Each hydrogen cylinder in a drone lies across two rails, on one of these at each. Datum: the fixing screw's axis at the rail's top; x along the rail, y up, z toward the cylinder's nearer end.

- Cylinder: 225 mm diameter, lying along z, 7 kg with its valve. From z 35 it closes in an elliptical dome 100 mm deep.
- A 2 mm rubber pad goes under it. A strap of 25 × 1.5 mm, drawn to 300 N, loops round cylinder and part.
- One M6 × 20 button-head screw, head 3.3 mm high, with an 18 × 1.6 mm washer, enters the rail.
- The cylinder must be stopped from sliding toward this end.
- Room: x ±113; cylinder's underside at most 25 mm above the rail.
- Under a cover that warms in the sun; 200 a year.

Screw and strap share the middle, so I stack them. The floor is 5 mm, washer and head end at 9.9 mm, and the strap's tunnel begins at 10.5 mm. Above it 4 mm of material and the pad put the cylinder 19 mm over the rail.

The block is 150 mm long, 34 mm wide and 45 mm high at its ends, with a cradle of 114.5 mm radius that leaves room for the pad. A tongue 30 mm wide reaches to z 80 and stands 2 mm off the dome as an end stop. It catches only the dome's lowest part and acts as a wedge, so the strap has to stay tight.

At 200 a year printing beats a mould, and ASA bears the warmth. It is printed on its side, so that the beads run round the cradle and the cylinder's weight doesn't pull layers apart. The washer's well is pointed to print without support. Two 14 mm holes cross the block.

The model, in CadQuery:

```python
"""Saddle. Its x runs along the rail, its y up and its z toward the dome; it is printed on its side."""

import math

import cadquery as cq

LARGE_WASHER_D = 18
RAIL_X = 115
TANK_D = 225
TANK_STRAIGHT = 300
TANK_DOME = 100
SADDLE_L = 150
SADDLE_W = 34
SADDLE_H = 46
SADDLE_SEAT = 19
SADDLE_FLOOR = 5
PAD_T = 2
STOP_W, STOP_H, STOP_REACH = 30, 27, 195  # each saddle's tongue stands 2 mm before a dome
STRAP_W, STRAP_T, STRAP_Z = 25, 1.5, 11
CLEAR = {3: 3.4, 4: 4.5, 5: 5.5, 6: 6.6, 10: 11}
SIGNS = (-1, 1)

axis, r = SADDLE_SEAT + TANK_D / 2, TANK_D / 2

body = (
    cq.Workplane("XY")
    .moveTo(0, SADDLE_H / 2)
    .rect(SADDLE_L, SADDLE_H)
    .pushPoints([(s * 62, 23.5) for s in SIGNS])
    .circle(14 / 2)
    .extrude(SADDLE_W / 2, both=True)
)

# the tongue
tongue = (
    cq.Workplane("XY", origin=(0, 0, SADDLE_W / 2))
    .moveTo(0, STOP_H / 2)
    .rect(STOP_W, STOP_H)
    .extrude(STOP_REACH - RAIL_X - SADDLE_W / 2)
)

# room for the cylinder and its dome
tank = (
    cq.Workplane("YZ", origin=(0, axis, TANK_STRAIGHT / 2 - RAIL_X))
    .moveTo(0, TANK_DOME + PAD_T)
    .ellipseArc(r + PAD_T, TANK_DOME + PAD_T, 90, 180)
    .lineTo(-(r + PAD_T), -TANK_DOME)
    .lineTo(0, -TANK_DOME)
    .close()
    .revolve(360, (0, 0), (0, 1))
)

# the strap's tunnel
tunnel = cq.Workplane("XY", origin=(0, STRAP_Z + STRAP_T / 2, 0)).box(
    SADDLE_L, STRAP_T + 1, STRAP_W + 1
)

# the washer's well, pointed so that it prints
well = LARGE_WASHER_D / 2 + 0.5
flank = well / math.sqrt(2)
washer_well = (
    cq.Workplane("XZ", origin=(0, SADDLE_FLOOR, 0))
    .moveTo(-flank, flank)
    .threePointArc((0, -well), (flank, flank))
    .lineTo(0, 2 * flank)
    .close()
    .extrude(-SADDLE_SEAT)
)

screw_hole = cq.Workplane("XZ").circle(CLEAR[6] / 2).extrude(-SADDLE_FLOOR)

result = (
    body.union(tongue)
    .cut(tank)
    .cut(tunnel)
    .cut(washer_well)
    .cut(screw_hole)
)
```
